This block takes two vacuum and four air lines from hoses to the mating face of a robot tool changer. Datum: the mating face, on the line of its screws; y points outward. 300 a year.
- It rests on a ledge 15 mm deep, from y = -5.5 to 5, on the edge of a body 160 mm wide. M5 threads at x = ±12.5 and ±62.5; 8 mm sleeves stand 3.2 mm up at ±62.5.
- The robot flange lies 55 mm behind the face. Outward there is room to y = 65.
- The opposite block stops 0.2 mm away. Its vacuum mouths are at x = 15 and 59, y = 24.5; its air mouths at (-70.5, 34.5), (-53, 20), (-35.5, 34.5) and (-18, 20).
- Replaceable rubber seals: vacuum, 36.7 mm across, 5 mm sunk; air, 13 mm across, 2.5 mm sunk, with a 14.6 mm foot 1.3 mm high.
- Hoses leave outward: G3/4 vacuum, G1/4 air, 6.5 bar.

The hose threads set the size. Side by side at the air mouths' 17.5 mm spacing, G1/4 fittings would leave no room for a spanner. They go in two rows instead, 14 and 42 mm behind the face, which puts 35 mm between neighbours in a row. The rear row needs about 5 mm of wall behind it, so the block is 54 mm thick and clears the robot flange by 1 mm.

Each line is a drilling from the face, 18 mm for vacuum and 6 mm for air, that meets its port's drilling at a right angle, with no cross plugs. Pressures are low, so 6061-T6 is strong enough. It is milled, drilled, tapped and anodised.

The vacuum seals push into plain 36 mm seats, tight by 0.7 mm. The air seats have an undercut that the seal's foot snaps into, so a parting tool can't pull it out. Screw heads sit in bores 7 mm deep, and two 8 mm sockets locate the block on the sleeves.

The part in build123d (millimetres):

```python
"""Master vacuum block."""

from collections import namedtuple
from math import radians, tan
from build123d import *

UP = (0, 0, 1)
DOWN = (0, 0, -1)
OUTWARD = (0, 1, 0)
BELOW = (Align.CENTER, Align.CENTER, Align.MAX)
Tap = namedtuple("Tap", "d pitch core depth drilled")
Bore = namedtuple("Bore", "d depth")
Groove = namedtuple("Groove", "d top width")
Half = namedtuple("Half", "index hand thick side_row vacuum_t vacuum_row pilot_rows signal_t signal_reach signal_row socket_row room_x")
MASTER = Half(0, 1, 55, 5.5, 54, 27, (42, 14), 45, 31, 5.5, 28, -5)
BODY_W, BODY_H, FACE_H = 160, 180, 159
LEDGE_DEPTH = 15
LEDGE_Y = 85
LEDGE_PITCH = 25
LEDGE_X = [(k - 2.5) * LEDGE_PITCH for k in range(6)]
SLEEVE_SOCKET = Bore(8, 3.5)
G14 = Tap(13.16, 1.337, 11.8, 12.5, 19)
G34 = Tap(26.44, 1.814, 24.5, 16.5, 32)
REACH, SEAM = 50.5, 0.2
LIP_Y, HEEL_Y = FACE_H / 2 + SEAM - LEDGE_Y, BODY_H / 2 + SEAM - LEDGE_Y
MODULE_SCREWS = [(LEDGE_X[k], 0, 0) for k in (0, 2, 3, 5)]
MODULE_SLEEVES = [(LEDGE_X[k], 0, -LEDGE_DEPTH) for k in (0, 5)]
CLEAR = {2.5: 2.7, 3: 3.4, 4: 4.5, 5: 5.5, 6: 6.6}
VACUUM_HEAD = Bore(9, 7)
VACUUM_PORTS, VACUUM_BORE = [(15, 24.5, 0), (59, 24.5, 0)], 18
VACUUM_SEATS = (Bore(36, 5), Bore(38, 5.5))
PILOT_PORTS, PILOT_BORE = [(-70.5 + 17.5 * k, (34.5, 20)[k % 2], 0) for k in range(4)], 6
PILOT_SEAT = Bore(13, 2.5)
SEAL_FOOT, SEAL_FOOT_H = 0.8, 1.3  # a port seal's foot snaps into an undercut of its seat


def top_outlets(half, ports, row):
    return [(half.hand * x, REACH, -row) for x, _, _ in ports]


def foot_groove(seat):
    return Groove(seat.d + 2 * SEAL_FOOT, SEAL_FOOT_H - seat.depth, SEAL_FOOT_H)


def handed(half, points):
    return [(half.hand * x, y, z) for x, y, z in points]


def mouths(points, way=UP):
    return Locations(*[Plane(p, z_dir=way) for p in points])


def counterbore(d, depth):
    Cylinder(d / 2, depth, align=BELOW, mode=Mode.SUBTRACT)


def drill(d, depth):
    add(turned([(0, 0), (d, 0), (d, -depth), (0, -depth - d / 2 * tan(radians(20)))]), mode=Mode.SUBTRACT)


def tap(thread):
    counterbore(thread.d, thread.depth)
    drill(thread.core, thread.drilled)


def seal_seat(seat):
    counterbore(*seat)
    groove(foot_groove(seat), 0)


def turned(profile):
    """A solid of revolution about z, from (diameter, z) corners."""
    with BuildPart() as part:
        with BuildSketch(Plane.XZ):
            Polygon(*[(d / 2, z) for d, z in profile], align=None)
        revolve(axis=Axis.Z)
    return part.part


def groove(size, from_d):
    low = size.top - size.width
    add(turned([(size.d, size.top), (from_d, size.top), (from_d, low), (size.d, low)]), mode=Mode.SUBTRACT)


def ledge_block(thick, head):
    with BuildPart() as part:
        with BuildSketch(Plane.YZ):
            Polygon((LIP_Y, 0), (LIP_Y, -LEDGE_DEPTH), (HEEL_Y, -LEDGE_DEPTH), (HEEL_Y, -thick), (REACH, -thick), (REACH, 0), align=None)
        extrude(amount=BODY_W / 2, both=True)
        with mouths(MODULE_SCREWS):
            counterbore(*head)
            counterbore(CLEAR[5], LEDGE_DEPTH)
        with mouths(MODULE_SLEEVES, DOWN):
            counterbore(*SLEEVE_SOCKET)
    return part.part


def vacuum_lines(half):
    """Each kind of passage: its mouths on the face, its bore, the depth of its port, and the port."""
    pilots = [(PILOT_PORTS[k::2], PILOT_BORE, row, G14._replace(drilled=REACH - PILOT_PORTS[k][1] + 4)) for k, row in enumerate(half.pilot_rows)]
    return [(VACUUM_PORTS, VACUUM_BORE, half.vacuum_row, G34), *pilots]


def vacuum_block(half):
    with BuildPart() as part:
        add(ledge_block(half.vacuum_t, VACUUM_HEAD))
        for ports, bore, row, port in vacuum_lines(half):
            with mouths(handed(half, ports)):
                drill(bore, row)
            with mouths(top_outlets(half, ports, row), OUTWARD):
                tap(port)
        with mouths(handed(half, VACUUM_PORTS)):
            counterbore(*VACUUM_SEATS[half.index])
    return part.part


with BuildPart() as part:
    add(vacuum_block(MASTER))
    with mouths(PILOT_PORTS):
        seal_seat(PILOT_SEAT)

result = part.part
```
